Rear cover over a servo motor's encoder; IP65, 88 °C inside, 100,000 a year. Distances run back from the mounting face, heights from the axis.

It meets the motor at 77, 60 mm square with corners recessed to 20 mm from the axis, on a gasket 49.2 to 55.2 mm across. M2.5 screws enter at (16, 26.5); screw heads 5.5 mm across and 3 high stand at (26.5, 16); both repeat every quarter turn. Inside are a 47 mm circuit board and a connector, 13 to 19.3 up, ending at 94.3.

The 5.4 mm cable leaves 25 degrees forward of upright; its plug, 10.5 x 5.3 x 2.6 mm, must pass in. A cap 22.4 mm wide closes the exit over an 11.4 mm rubber wedge, on a slope square to the cable, which crosses it at 84.4, 34.6 up. Its 2.2 mm tapping screws lie 7.8 mm each side.

I mould it in glass-filled PBT, drawn along the motor's axis, so that one core forms nearly all of the inside. Draft is mostly 1 degree.

The room is 52.4 mm across, which clears the board and leaves a rim to press on the gasket. The screw face is at 95.5. Only the middle, as a cone, and the hood rise to 99, since the connector needs the depth; the roof there is 2.4 mm thick. Notches 3.5 mm deep clear the screw heads.

The cable's exit becomes a hood 22.4 mm wide, sloped at 25 degrees, with its ridge 38.7 mm above the axis. A side pin forms the way down from it, 6.4 x 7.8 mm, so the plug goes through end first and the cable can come finished.

The cap's two pilot holes, 1.8 mm across and 7.4 deep, stand square to the slope, where neither core nor pin draws. They are drilled in a jig.

The part in CadQuery (millimetres):

```python
"""Encoder cover."""

import math
import cadquery as cq

SIZE = 60
HALF = SIZE / 2
RECESS = 20  # from the axis to the walls of the corner recesses
RECESS_R = 6
LOBE_R = 2
LOBE = (26.5, 16)  # middle of a lobe; tie screws and cover screws take the lobes in turn
COVER_FRONT = 77
COVER_FACE = 95.5
LENGTH = 99
CORE_DRAFT = 3
MOULD_DRAFT = 1
HOLDER_DRAFT = 0.8
COVER_INSET = 0.3
COVER_WALL = 2.4
COVER_ROOM_D = 52.4
COVER_EDGE_R = 0.6
CROWN_D = (56, 40)  # foot and top of the raised middle
TIE_NOTCH = (3.1, 3.5)  # radius, depth
LOBE_POCKET = [(25.9, 10), (27.6, 10), (27.6, 17.6), (21.5, 17.6)]
SCREW_HOLE = 2.9
HOOD_W = 22.4
HOOD_EAVES = (31.1, 35.3)  # height of the hood at its front and at its rear
HOOD_SLOPE = 25
ROOF_SLOPE = 30
CAP_CABLE = 8.2  # up the slope from the front
CAP_SCREW_X = 7.8
HOOD_ROOM_W = 11.4
HOOD_SHELF = 28.6
HOOD_CEILING = 34.6
BUSH_STOP = 91.4  # the ceiling's end, on which the bush seals
CABLE_WAY = (6.4, 7.8, 87.2)  # width, length, z; the plug passes it end first
CAP_PILOT = (1.8, 7.4)  # diameter, depth


def polar(r, angle):
    return r * math.cos(math.radians(angle)), r * math.sin(math.radians(angle))


def tan(angle):
    return math.tan(math.radians(angle))


def pinwheel(x, y):
    return [(x, y), (-y, x), (-x, -y), (y, -x)]


COVER_POINTS = pinwheel(*LOBE[::-1])
HOOD_NORMAL = (0, *polar(1, -HOOD_SLOPE))
HOOD_PLANE = cq.Plane(
    origin=cq.Vector(0, HOOD_EAVES[0], COVER_FRONT) + cq.Vector(0, *polar(CAP_CABLE, 90 - HOOD_SLOPE)),
    xDir=(1, 0, 0),
    normal=HOOD_NORMAL,
)


def revolved(points):
    """A closed outline of (radius, z) corners, revolved about z."""
    return cq.Workplane("XZ").polyline(points).close().revolve(360, (0, 0, 0), (0, 1, 0))


def rounded_rect(width, height, radius):
    return cq.Sketch().rect(width, height).vertices().fillet(radius)


def body_outline(inset=0):
    """The square section with its four corner recesses."""
    return (
        cq.Sketch()
        .rect(SIZE - 2 * inset, SIZE - 2 * inset)
        .rarray(2 * RECESS + SIZE, 2 * RECESS + SIZE, 2, 2)
        .rect(SIZE + 2 * inset, SIZE + 2 * inset, mode="s")
        .reset()
        .vertices("not (<X or >X or <Y or >Y)")
        .fillet(RECESS_R + inset)
        .reset()
        .vertices("<X or >X or <Y or >Y")
        .fillet(LOBE_R - inset)
        .reset()
    )


def hood_block(rise):
    """The hood from the axis up, with its front slope raised by `rise`; its sides taper to the rear."""
    front = HOOD_EAVES[0] + rise / math.cos(math.radians(HOOD_SLOPE))
    run = (HOOD_EAVES[1] - front + (LENGTH - COVER_FRONT) * tan(ROOF_SLOPE)) / (tan(HOOD_SLOPE) + tan(ROOF_SLOPE))
    rear = HOOD_W / 2 - (LENGTH - COVER_FRONT) * tan(MOULD_DRAFT)
    sides = (
        cq.Workplane("XZ")
        .polyline([(-HOOD_W / 2, COVER_FRONT), (HOOD_W / 2, COVER_FRONT), (rear, LENGTH), (-rear, LENGTH)])
        .close()
        .extrude(-SIZE)
    )
    return (
        cq.Workplane("YZ")
        .polyline([(0, COVER_FRONT), (front, COVER_FRONT), (front + run * tan(HOOD_SLOPE), COVER_FRONT + run), (HOOD_EAVES[1], LENGTH), (0, LENGTH)])
        .close()
        .extrude(HOOD_W, both=True)
        .intersect(sides)
        .edges(cq.selectors.BoxSelector((-HOOD_W, 1, COVER_FRONT + run + 0.5), (HOOD_W, SIZE, LENGTH + 1)))
        .chamfer(0.35)
    )


def hood_channel(grow, top, end):
    """A channel on the hood's shelf, `grow` wider a side, from the cover's front to `end`."""
    height = top - HOOD_SHELF + grow
    return (
        cq.Workplane("XY", origin=(0, HOOD_SHELF - grow + height / 2, COVER_FRONT))
        .placeSketch(rounded_rect(HOOD_ROOM_W + 2 * grow, height, 0.6 + grow))
        .extrude(end + grow - COVER_FRONT, taper=HOLDER_DRAFT)
    )


def cable_way():
    """From the hood down into the encoder's room."""
    width, length, z = CABLE_WAY
    flare = HALF * tan(MOULD_DRAFT / 2)
    return (
        cq.Workplane("XZ", origin=(0, COVER_ROOM_D / 2 - 1.5 + HALF, z))
        .placeSketch(rounded_rect(width + 2 * flare, length + 2 * flare, 1.5 + flare))
        .extrude(HALF, taper=MOULD_DRAFT / 2)
    )


def tie_notch(reach):
    radius, depth = TIE_NOTCH
    flare = depth * tan(CORE_DRAFT)
    return (
        cq.Workplane("XY", origin=(LOBE[0] - radius + reach / 2, LOBE[1] - radius + reach / 2, COVER_FRONT))
        .placeSketch(rounded_rect(reach + 2 * flare, reach + 2 * flare, radius + flare))
        .extrude(depth, taper=CORE_DRAFT)
    )


def cover_hollows():
    """All that the mould's core forms: the encoder's room, the hood's room with the bush's seat, the screws' holes and the notches over the tie screws."""
    r, lean, floor = COVER_ROOM_D / 2, tan(MOULD_DRAFT), LENGTH - COVER_WALL
    shoulder = COVER_FACE - COVER_WALL + 0.6
    hood_gap = (
        cq.Workplane("XY", origin=(0, SIZE / 2, shoulder))
        .rect(HOOD_W - 2 * COVER_WALL, SIZE)
        .extrude(floor - shoulder, taper=CORE_DRAFT)
    )
    rim = revolved([(r, shoulder), (r, floor), (CROWN_D[1] / 2 - 0.5, floor)]).cut(hood_gap)
    hollows = revolved([(0, COVER_FRONT), (r, COVER_FRONT), (r - (floor - COVER_FRONT) * lean, floor), (0, floor)]).cut(rim)

    notch = tie_notch(9)
    pocket = (  # the lobes behind the tie screws are cored out
        cq.Workplane("XY", origin=(0, 0, COVER_FRONT))
        .placeSketch(cq.Sketch().polygon(LOBE_POCKET + LOBE_POCKET[:1]).vertices().fillet(0.7))
        .extrude(COVER_FACE - COVER_WALL - COVER_FRONT, taper=MOULD_DRAFT)
    )
    for angle in (0, 90, 180, 270):
        hollows = hollows.union(notch.rotate((0, 0, 0), (0, 0, 1), angle))
        hollows = hollows.union(pocket.rotate((0, 0, 0), (0, 0, 1), angle))

    hollows = hollows.union(hood_channel(0, HOOD_CEILING, floor))
    hollows = hollows.union(hood_channel(0, HOOD_EAVES[1] + 3, BUSH_STOP))
    for x, y in COVER_POINTS:
        hollows = hollows.union(
            cq.Solid.makeCone(SCREW_HOLE / 2 + 0.1, SCREW_HOLE / 2 - 0.1, COVER_FACE - COVER_FRONT, cq.Vector(x, y, COVER_FRONT))
        )
    return hollows


def encoder_cover_moulding():
    crown = (
        revolved([(0, COVER_FACE), (CROWN_D[0] / 2, COVER_FACE), (CROWN_D[1] / 2, LENGTH), (0, LENGTH)])
        .faces(">Z")
        .edges()
        .fillet(4)
    )
    return (
        cq.Workplane("XY", origin=(0, 0, COVER_FRONT))
        .placeSketch(body_outline(COVER_INSET))
        .extrude(COVER_FACE - COVER_FRONT, taper=MOULD_DRAFT)
        .faces(">Z")
        .edges()
        .fillet(COVER_EDGE_R)
        .union(crown)
        .union(hood_block(0))
        .cut(cover_hollows())
        .cut(cable_way())
    )


cap_pilots = (  # drilled, since no slide draws at this slope
    cq.Workplane(HOOD_PLANE)
    .pushPoints([(-CAP_SCREW_X, 0), (CAP_SCREW_X, 0)])
    .circle(CAP_PILOT[0] / 2)
    .extrude(-CAP_PILOT[1])
)

result = encoder_cover_moulding().cut(cap_pilots)
```
